This arm hands part of a robot's weight from its rear rocker to the drive axle ahead of it. From the axle's centre, the rocker has two M8 threads on a level line, 114 and 78 mm behind, in a flat seat that ends 66 mm behind and carries a 2 mm spacer; on the axle sits a bronze roller, 26 mm in diameter and 15 mm long, which the arm must hold both upwards and downwards with about 0.1 mm of play while it shifts up to 3 mm forwards or backwards. The force is 200 N at rest and 400 N on a sill, a turning wheel hub begins 14.5 mm outboard of the seat, and 400 are needed a year, half for the left side and half for the right, for dry indoor use.

A flat plate does the whole job, and being symmetrical it serves left and right. It is laser-cut from 6 mm S235 and zinc plated. With the spacer under it and the screw heads on it, it takes 12.4 of the 14.5 mm beside the hub.

The roller runs in a round-ended slot of 32 x 26.1 mm: 3 mm of travel each way, and 0.1 mm of play in height. The laser cuts this slot small and a mill brings it to size, because the roller needs a square, smooth track.

The bar is 25 mm deep. At the nearer screw hole, 400 N x 78 mm = 31,200 N mm, and the section left beside the 9 mm hole takes that at 52 MPa, well below the steel's 235. Round the slot 8 mm of plate remains, and 8 mm fillets join this eye to the bar.

The model, in CadQuery:

```python
"""Slotted arm. It hands the rear rocker's load to the roller on the axle. stock: what the laser leaves on the slot for the mill."""

import cadquery as cq

CLEARANCE = {3: 3.4, 4: 4.5, 5: 5.5, 6: 6.6, 8: 9}  # ISO 273, medium
ARM_W = 25
ARM_T = 6
ARM_RIM = 8
ARM_SCREWS = [(-114, 0), (-78, 0)]
ARM_EDGE = 12
ROLLER = (26, 20.04, 15)
ROLLER_PLAY = 0.1
ROLLER_TRAVEL = 3
ARM_ROOT = ARM_SCREWS[0][0] - ARM_EDGE
ARM_SLOT = (ROLLER[0] + 2 * ROLLER_TRAVEL, ROLLER[0] + ROLLER_PLAY)
stock = 0

head = (
    cq.Workplane("XY")
    .slot2D(ARM_SLOT[0] + 2 * ARM_RIM, ARM_SLOT[1] + 2 * ARM_RIM)
    .extrude(ARM_T)
)

arm = (
    cq.Workplane("XY")
    .moveTo(ARM_ROOT / 2, 0)
    .rect(-ARM_ROOT, ARM_W)
    .extrude(ARM_T)
    .union(head)
    .edges("|Z")
    .edges(
        cq.selectors.BoxSelector(
            (ARM_ROOT - 1, -ARM_W / 2 - 0.01, -1),
            (0, ARM_W / 2 + 0.01, ARM_T + 1),
        )
    )
    .fillet(ARM_RIM)
    .faces(">Z")
    .workplane(origin=(0, 0, 0))
    .slot2D(ARM_SLOT[0] - 2 * stock, ARM_SLOT[1] - 2 * stock)
    .cutThruAll()
    .pushPoints(ARM_SCREWS)
    .hole(CLEARANCE[8])
)

result = arm
```
